A spray nozzle must hang well below each of four motor pods on a crop drone. This piece carries it and guides its hose.

All depths are from the pod's underside, which is 456 mm above the ground.

- Upper socket: 16.1 mm bore, end stop at 3 mm, mouth at 48 mm. An M3 bolt crosses it at 12 mm, square to the arm.
- Nozzle body: a 15.9 mm socket, 26 mm deep, with a hose barb in its middle. An M3 screw enters from one side, 18 mm above the socket's floor. The spray tip ends 61 mm below that floor.
- Spray tip: at least 230 mm deep, and at least 150 mm above the ground.
- Hose: 6 mm outside. It arrives from the arm's inboard side at 72 mm, sloping down at about 50°, and must reach the barb.
- Load: a 50 N sideways knock at the spray tip.
- Wet with pesticide.
- 4,000 a year.

Two round sockets and a hose to hide point to a tube. I saw it from 16 x 1 mm 7075-T6 and anodise it. The 14 mm bore leaves room for the hose and barb.

A length of 195 mm puts the spray tip 259 mm under the pod and 197 mm above the ground, inside both limits.

The hose enters through a slot 18 mm high and 8 mm wide, centred 72 mm down. A 6 mm hose at that slope cuts the wall over about 10 mm, so it passes without a kink. The slot lies between the two sockets and is the weakest place. 50 N at 187 mm is 9.4 N m, which gives about 100 MPa there, well within 7075-T6.

A 3.2 mm hole goes right through for the upper bolt. The lower one pierces only the screw's side.

The model, in CadQuery:

```python
"""Drop rod. z = 0 is the arm tube's axis, 16 mm above the pod's underside (FIN_Z); x points outboard along the arm."""

import cadquery as cq

FIN_Z = -16
ROD_D, ROD_WALL, ROD_TOP, ROD_L = 16, 1, FIN_Z - 3, 195
ROD_BOLT_Z = -28
HOSE_ENTRY_Z, HOSE_SLOT_L, HOSE_SLOT_W = -88, 18, 8
NOZZLE_Z = ROD_TOP - ROD_L
NOZZLE_SCREW_Z = 18

rod = (
    cq.Workplane("XY", origin=(0, 0, NOZZLE_Z))
    .circle(ROD_D / 2)
    .circle(ROD_D / 2 - ROD_WALL)
    .extrude(ROD_L)
)
bolt_hole = cq.Workplane("XZ", origin=(0, 0, ROD_BOLT_Z)).circle(1.6).extrude(ROD_D, both=True)
screw_hole = cq.Workplane("XZ", origin=(0, 0, NOZZLE_Z + NOZZLE_SCREW_Z)).circle(1.6).extrude(ROD_D)
hose_slot = (  # the hose enters by this slot
    cq.Workplane("YZ", origin=(0, 0, HOSE_ENTRY_Z))
    .slot2D(HOSE_SLOT_L, HOSE_SLOT_W, 90)
    .extrude(-ROD_D)
)

result = rod.cut(bolt_hole).cut(screw_hole).cut(hose_slot)
```
